- Passes a wheel's load from a thrust bearing up to a spring stack, and carries the sensor that reads the steering angle.
- Datum: top face of the bearing's upper washer, on the axis.
- Washer: 30 outside, 18 bore, 3.2 thick. It must be centred.
- Springs: discs of 25 x 12.2 standing on their outer edge, 4.85 high when the part is at its upper stop. They need centring too.
- Guide: a bore of 31.97. The part slides 1.8 down and 1.3 up, and then strikes a ring of 25.4 to 31.9 diameter.
- Turning: held within about 0.1 degrees by a slot 3.03 wide in the bore's wall. The slot cuts the opposite side too, where the sensor's 2.5 mm lead leaves.
- Sensor: 14 in diameter, 4.7 long, with a 3 mm wide nose for its lead. It looks down at a magnet whose top is at -2.7, across a gap of 1.
- Load: 690 N through the springs, 900 N on the ring. 1200 a year.

Spring edges, a sliding fit and repeated blows all wear the same small disc, so it is 16MnCr5: turned, milled, case-hardened and ground.

The disc is 5 thick and 31.9 in diameter, with 0.07 mm of play in its bore. A 17.8 peg, 2.8 long, centres the washer below. A 12 mm pin, 4 long, centres the springs above, and stays below their pressed height.

The sensor goes into a pocket 14.1 wide from below, which ends 3 mm above the washer. That sets the 1 mm gap, and since the magnet and this plate slide together, the gap stays. The load doesn't mind the pocket: springs, ring and washer all bear outside it, where the plate is solid but for a pin's hole and one groove, 3.1 wide, for the sensor's nose and lead.

Opposite that groove a 3.05 mm hole in the rim takes a bonded 3 mm pin, which runs in the slot.

The model, in CadQuery:

```python
"""Force plate."""

import cadquery as cq

SHAFT_PEG = 2.8
FORCE_D, FORCE_T, FORCE_PIN, FORCE_PIN_L, FORCE_PEG, FORCE_CHAMFER = 31.9, 5, 12, 4, 17.8, 0.3
READER_D = 14
READER_TOP = 3
READER_NOSE = 3
GUIDE_PIN = 3
GUIDE_PIN_IN = 6.5
BOND_GAP = 0.05  # for retaining compound


def force_plate_profile():
    r, pin, peg, top, c = FORCE_D / 2, FORCE_PIN / 2, FORCE_PEG / 2, FORCE_T + FORCE_PIN_L, FORCE_CHAMFER
    return [(0, -SHAFT_PEG), (peg - c, -SHAFT_PEG), (peg, c - SHAFT_PEG), (peg, 0), (r - c, 0), (r, c), (r, FORCE_T - c), (r - c, FORCE_T), (pin, FORCE_T), (pin, top - c), (pin - c, top), (0, top)]


plate = cq.Workplane("XZ").polyline(force_plate_profile()).close().revolve(360, (0, 0), (0, 1))

reader = (
    cq.Workplane("XY", origin=(0, 0, -SHAFT_PEG))
    .circle(READER_D / 2 + BOND_GAP)
    .extrude(READER_TOP + SHAFT_PEG)
)
nose = cq.Workplane("XY", origin=(0, 0, -SHAFT_PEG)).box(
    FORCE_D, READER_NOSE + 2 * BOND_GAP, READER_TOP + SHAFT_PEG, centered=(False, True, False)
)
plate = plate.cut(reader.union(nose))

guide_pin = (
    cq.Workplane("YZ", origin=(-FORCE_D / 2, 0, FORCE_T / 2))
    .circle((GUIDE_PIN + BOND_GAP) / 2)
    .extrude(GUIDE_PIN_IN + 1)
)
result = plate.cut(guide_pin)
```
